- Four per slide, 4,000 a year: each carries the clamp force of one screw past a plastic end cap and a rubber seal.
- The stack, from the steel carriage's end face outward: cap 6 mm thick with a 3.75 mm hole; seal 1 mm thick with a 5 mm hole, and on its face to the cap a bead 0.25 mm high; steel scraper plate; screw head.
- Screw M2.5, tightened to 0.4 N m, which pulls about 800 N. Its tapped hole in the carriage is chamfered to 2.9 mm at the mouth.
- Neither cap nor seal may creep or be crushed under that force, yet the cap must be held to the carriage.
- It must stay in the cap during assembly.
- Greased, indoors.

Acetal under a tight screw creeps, and the screw comes loose. A steel tube from carriage to scraper takes the force instead. Its length is the stack's, 6 + 1 = 7 mm.

The shank is 3.8 mm outside, 0.05 mm over the cap's hole, so it presses in and stays. The bore is 2.7 mm for the screw. The chamfered tip, 3.6 mm outside, bears on the carriage only round the 2.9 mm mouth of the tapped hole. There 3.57 mm² is left, and 800 N makes 224 MPa, which drawn free-cutting steel carries.

A head of 4.8 mm, 1 mm thick, sits within the seal's hole. Its underside holds the cap to the carriage, and its top stops the scraper 1 mm off the cap, so the seal is squeezed by a set amount, the 0.25 mm of its bead, however hard the screw is turned.

Tip and underside of the head are turned in one chucking, because their distance sets how the cap is held.

The model, in build123d:

```python
"""Cap sleeve. Its head bears on the cap at z = 0, its tip on the carriage."""

from build123d import *

LEAD_IN = 0.3  # length of the tip's chamfer
EDGE_BREAK = 0.2
CAP_T = 6
SEAL_T = 1
SLEEVE_D = 3.8
SLEEVE_BORE = 2.7
SLEEVE_HEAD = 4.8


def turned(profile, plane=Plane.XZ, axis=Axis.Z):
    """A solid of revolution from its half section."""
    with BuildPart() as solid:
        with BuildSketch(plane):
            Polygon(*profile, align=None)
        revolve(axis=axis)
    return solid.part


r, bore, head = SLEEVE_D / 2, SLEEVE_BORE / 2, SLEEVE_HEAD / 2

result = turned([(bore, -CAP_T), (r - EDGE_BREAK / 2, -CAP_T), (r, LEAD_IN - CAP_T), (r, 0), (head, 0), (head, SEAL_T), (bore, SEAL_T)])
```
